- Job: one of a pair of side plates that hang a cleaning head from the tip of a boom and let it tilt.
- Datum: the tilt pin's axis, x toward the head, z up. The plates' inner faces stand 89 apart.
- The pin is 30 in diameter. A keeper plate locks it with two M8 screws at (±20, −23.2).
- The tilting link's pivot boss, 49.8 in diameter, passes through both plates at (117, 17).
- The head's flange plate stands square to x at 325 and spans z = −75 to 105.
- Two level webs join the plates from x = 185 to 325, at z = −38 and 44.
- The head's moment about the pin reaches 3.6 kN m, shared by the pair.
- Steam and rain; ten a year.

Flange, webs and boss are all welded to it, so the cheek is 12 mm S355, laser-cut. Its outline follows the load: an eye of 46 mm radius round the pin, one of 42 round the link's boss, and straight edges to a foot 108 high on the flange.

The weakest section is at the boss, about 105 high with a 50 mm hole. With the boss's own metal left out, the pair has about 29,200 mm³ there, and 3.6 kN m gives 123 MPa, about a third of the yield strength.

The 30 mm bore is finished in line with its twin after welding, since welding pulls the plates out of line. The eye's 46 mm radius also leaves room for the keeper's two M8 threads beside the bore. The boss's hole has 0.1 mm round it, so the boss slides through both plates before it is welded.

CAD program (FreeCAD, mm):

```python
"""Wrist cheek, drawn flat about the tilt pin's axis: y here is the brief's z, and the thickness runs along z."""

import FreeCAD as App
import Part
from FreeCAD import Vector
from math import acos, degrees

LINK_PIN = (117, 17)
LINK_T = 12
TIP_GAP = 89
BOSSES = {"wrist": (49.8, 34, TIP_GAP + 2 * LINK_T)}  # outside, bush seat, length
PINS = {"wrist": (30, TIP_GAP + 2 * LINK_T, -90)}
KEEPER_BITE = 5
KEEPER = (26, 64, 8)
KEEPER_PITCH = 40
FLANGE_X = 325
SIDES = (-1, 1)
FIT_UP = 0.1  # gap round a piece that is welded into another


def turned(point, angle, at=(0, 0)):
    p = App.Rotation(Vector(0, 0, 1), angle).multVec(Vector(*point, 0))
    return at[0] + p.x, at[1] + p.y


def outline(*points):
    """A face through points, anticlockwise. (x, y) is a corner, (x, y, r) an eye of radius r about that centre."""
    nodes = [(Vector(p[0], p[1], 0), p[2] if len(p) > 2 else 0) for p in points]
    sides = []
    for (a, ra), (b, rb) in zip(nodes, nodes[1:] + nodes[:1]):
        along = b - a
        angle = -degrees(acos((ra - rb) / along.Length))
        along.normalize()
        out = App.Rotation(Vector(0, 0, 1), angle).multVec(along)
        sides.append((a + out * ra, b + out * rb, Vector(-out.y, out.x, 0)))
    edges = []
    for (centre, r), before, after in zip(nodes, sides[-1:] + sides, sides):
        if r:
            middle = before[2] - after[2]
            middle.normalize()
            edges.append(Part.Arc(before[1], centre + middle * r, after[0]).toShape())
        edges.append(Part.LineSegment(after[0], after[1]).toShape())
    return Part.Face(Part.Wire(edges))


def drill(d, at):
    """Cutters for through holes at these points."""
    return [Part.makeCylinder(d / 2, LINK_T + 2, Vector(x, y, -1)) for x, y in at]


def keeper_offset(name):
    return PINS[name][0] / 2 - KEEPER_BITE + 0.2 + KEEPER[0] / 2


def pin_seat(name, at=(0, 0)):
    """The H8 bore of a pivot pin, and the two M8 holes of its keeper."""
    return drill(PINS[name][0], [at]) + drill(
        8, [turned((keeper_offset(name), s * KEEPER_PITCH / 2), PINS[name][2], at) for s in SIDES])


def make_wrist_cheek():
    profile = outline((0, 0, 46), (FLANGE_X, -46), (FLANGE_X, 62), (*LINK_PIN, 42))
    part = profile.extrude(Vector(0, 0, LINK_T))
    holes = pin_seat("wrist")
    holes += drill(BOSSES["wrist"][0] + 2 * FIT_UP, [LINK_PIN])
    for hole in holes:
        part = part.cut(hole)
    return part


result = make_wrist_cheek()
Part.show(result)
```
